Left wall of a toy-truck body, orange, inner face at y 41. Datum: floor under the axle, x forward, z up.

- Deck top z 57.75, 3 thick, with a locating slot 8.4 × 4 at x −12.
- Roof underside: from (−62, 163.5), rising 7°: 3 straight, R450 for 9°, 2 straight, R140 for 20°, 2 straight, R35 for 36°, then straight.
- Front wall x 81–83: tenons 8 high at z 72 and 124, reaching 0.8 in.
- Bulkhead x −61.5 to −59.5: tenons 8 high at z 82 and 134, passing through into the cab side.
- Cab side: lies on the outer face behind x −58. Inside it, a foot fills x −74 to −62 up to z 66; the cab roof is at z 162.
- Body foot at x 52, 12 wide, passes 1.5 thick under the edge.
- Plug grips: USB-C (−28, 71), mini-B (0.5, 84). Lamp (−15, 71).

A hand at the roof's edge puts up to 50 N down on it. 20 a year.

A flat wall with many openings suits orange ABS sheet, 2 mm thick, with outline, openings and blind mortises all routed. A laser would melt the edges and give off poisonous fumes, hydrogen cyanide among them. The mortises' corners take a 1.6 mm cutter; the round corners that it leaves in the bulkhead's slots and beside the key are filed square.

The front wall's tenons end in mortises 1 mm deep, so nothing shows outside. The bulkhead's slots go right through, because its tenons must reach the cab side and pin the lap. That lap runs back to x −79, which gives 21 mm of glue. It starts at z 70 to clear the foot, and stops at z 158 under the cab roof.

The lower edge stands on the deck and passes the 50 N straight down. A tapered key, 2.8 deep, finds the deck's slot and sets the body lengthwise. A notch 12.6 wide and 1.8 high clears the foot's bridge.

The ports, 14 × 9 and 14 × 11, let the plugs' grips enter the wall, since the sockets sit behind it. A 3 mm hole shows the lamp. A short seam is scored at x −27.

The part in build123d (millimetres):

```python
"""Left box side, with the ports for the plugs and the lamp.

It is built as a right side and mirrored at the end. In the result x points backward from the axle, y up from the floor,
and z outward from the wall's inner face.
"""

import math
from build123d import *

DOWN = (Align.CENTER, Align.CENTER, Align.MAX)
TYRE_D = 65
AXLE_Z = TYRE_D / 2
CASE_W = 22.5
ACRYLIC = 3
PLATE_Z = AXLE_Z + CASE_W / 2
PLATE_TOP = PLATE_Z + ACRYLIC
POST_L = 8
DECK_Z = PLATE_TOP + POST_L
DECK_TOP = DECK_Z + ACRYLIC
STANDOFF_L = 10
PANEL = ROOF_T = 2
SIDE_END = 84
FRONT_X = 83
LAP_X = -79
LAP_Z = (70, 158)
BOX_SCORE = (-27, 155, 166)
SCORE = 0.3
ROOF_START, ROOF_PITCH = (-62, 163.5), 7
ROOF_LEGS = [(3, 450, 9), (2, 140, 20), (2, 35, 36), (6.5, 0, 0)]
BULKHEAD_X = -61.5
TENON_L = 8
TENON_PLAY = 0.25
MORTISE_DEPTH = 1
MORTISE_R = 0.8
MORTISE_L, MORTISE_W = TENON_L + 1, PANEL + TENON_PLAY  # a tenon's corners stop on the mortise's round ones
FRONT_TENONS, BULKHEAD_TENONS = (72, 124), (82, 134)  # their heights
KEY_DEPTH = 2.8
KEY_TAPER = 1.6
SIDE_KEY_X = -12
CHARGE_PORT, CONTROLLER_PORT, LAMP_PORT = (14, 9), (14, 11), 3  # in the left side, for the grips of a USB-C and a mini-B plug, and the charge lamp
FOOT_X = (52, -68)
FOOT_W = 12
FOOT_BRIDGE = 1.5
FOOT_PLAY = 0.3
PCB, PITCH = 1.6, 2.54
BOARD_Z = DECK_TOP + STANDOFF_L
BOARD_TOP = BOARD_Z + PCB
MAIN_X = -14
NANO_AT = (14.5, 15)
NANO_USB = (7.7, 9.2, 4)
HEADER_H = 8.5
NANO_Z = PCB + HEADER_H + PITCH
CHARGE_AT = (-14, 35)
CHARGE_SIZE = (8.94, 6.8, 3.2)
CHARGE_LAMP_AT = (-1, 35)


def polar(r, degrees, centre=(0, 0)):
    return (centre[0] + r * math.cos(math.radians(degrees)), centre[1] + r * math.sin(math.radians(degrees)))


def course(start, heading, legs, rise=0):
    """The flats (two points) and arcs (three points) of a bent panel, so far above its underside."""
    here, runs = polar(rise, heading + 90, start), []
    for flat, radius, turn in legs:
        if flat:
            runs.append((here, here := polar(flat, heading, here)))
        if turn:
            way = math.copysign(90, turn)
            r = radius + (rise if turn > 0 else -rise)
            centre = polar(r, heading - way, here)
            runs.append((here, polar(r, heading + way - turn / 2, centre), here := polar(r, heading + way - turn, centre)))
            heading -= turn
    return runs


def outline(runs):
    """The face inside flats and arcs; straight lines close the gaps between them."""
    with BuildSketch() as face:
        with BuildLine():
            for run, following in zip(runs, runs[1:] + runs[:1]):
                if len(run) == 2:
                    Line(*run)
                elif len(run) == 3:
                    ThreePointArc(*run)
                if math.dist(run[-1], following[0]) > 1e-6:
                    Line(run[-1], following[0])
        make_face()
    return face.sketch


def corners(*points):
    return [(p,) for p in points]


def foot_notch(x):
    with BuildSketch() as notch:
        with Locations((x, DECK_TOP)):
            Rectangle(FOOT_W + 2 * FOOT_PLAY, 2 * (FOOT_BRIDGE + FOOT_PLAY))
    return notch.sketch


def key(at):
    """A tapered key under a panel's lower edge"""
    half, tip = TENON_L / 2, DECK_TOP - KEY_DEPTH
    return outline(corners((at - half, DECK_TOP), (at - half, tip + KEY_TAPER), (at - half + KEY_TAPER, tip), (at + half - KEY_TAPER, tip), (at + half, tip + KEY_TAPER),
                           (at + half, DECK_TOP)))


BULKHEAD_MORTISES = [(BULKHEAD_X + PANEL / 2, z, 90) for z in BULKHEAD_TENONS]
BOX_MORTISES = [(FRONT_X - PANEL / 2, z, 90) for z in FRONT_TENONS]


def side_panel(face, mortises, score):
    """A right side: its inner face with the mortises lies on z = 0, and the seam is scored in the outer one."""
    x, low, high = score
    with BuildPart() as side:
        extrude(face, amount=PANEL, dir=(0, 0, 1))
        with BuildSketch():
            with Locations(*[Location(place[:2], place[2]) for place in mortises]):
                RectangleRounded(MORTISE_L, MORTISE_W, MORTISE_R)
        extrude(amount=MORTISE_DEPTH, mode=Mode.SUBTRACT)
        with Locations((x, (low + high) / 2, PANEL)):
            Box(SCORE, high - low, SCORE, align=DOWN, mode=Mode.SUBTRACT)
    return side.part


def make_right_box_side():
    top = course(ROOF_START, ROOF_PITCH, ROOF_LEGS)
    (x0, z0), (x1, z1) = top[-1]
    shoulder, rear = (SIDE_END, z1 + (SIDE_END - x1) * (z1 - z0) / (x1 - x0)), BULKHEAD_X
    with BuildSketch() as sheet:
        add(outline(top[:-1] + corners(shoulder, (SIDE_END, DECK_TOP), (rear, DECK_TOP), (rear, LAP_Z[0]), (LAP_X, LAP_Z[0]), (LAP_X, LAP_Z[1]), (ROOF_START[0], LAP_Z[1]))))
        add(key(SIDE_KEY_X))
        add(foot_notch(FOOT_X[0]), mode=Mode.SUBTRACT)
        with Locations(*[place[:2] for place in BULKHEAD_MORTISES]):  # the bulkhead's tenons go through the lap into the cab side, and pin the two together
            Rectangle(MORTISE_W, TENON_L + TENON_PLAY, mode=Mode.SUBTRACT)
    return side_panel(sheet.sketch, BOX_MORTISES, BOX_SCORE)


charge_z = BOARD_TOP + CHARGE_SIZE[2] / 2
with BuildPart() as side:
    add(make_right_box_side())
    with BuildSketch():
        with Locations((MAIN_X + CHARGE_AT[0], charge_z)):
            RectangleRounded(*CHARGE_PORT, 3)
        with Locations((MAIN_X + CHARGE_LAMP_AT[0], charge_z)):
            Circle(LAMP_PORT / 2)
        with Locations((MAIN_X + NANO_AT[0], BOARD_Z + NANO_Z + PCB + NANO_USB[2] / 2)):
            RectangleRounded(*CONTROLLER_PORT, 2)
    extrude(amount=PANEL, mode=Mode.SUBTRACT)
    mirror(about=Plane.YZ, mode=Mode.REPLACE)

result = side.part
```
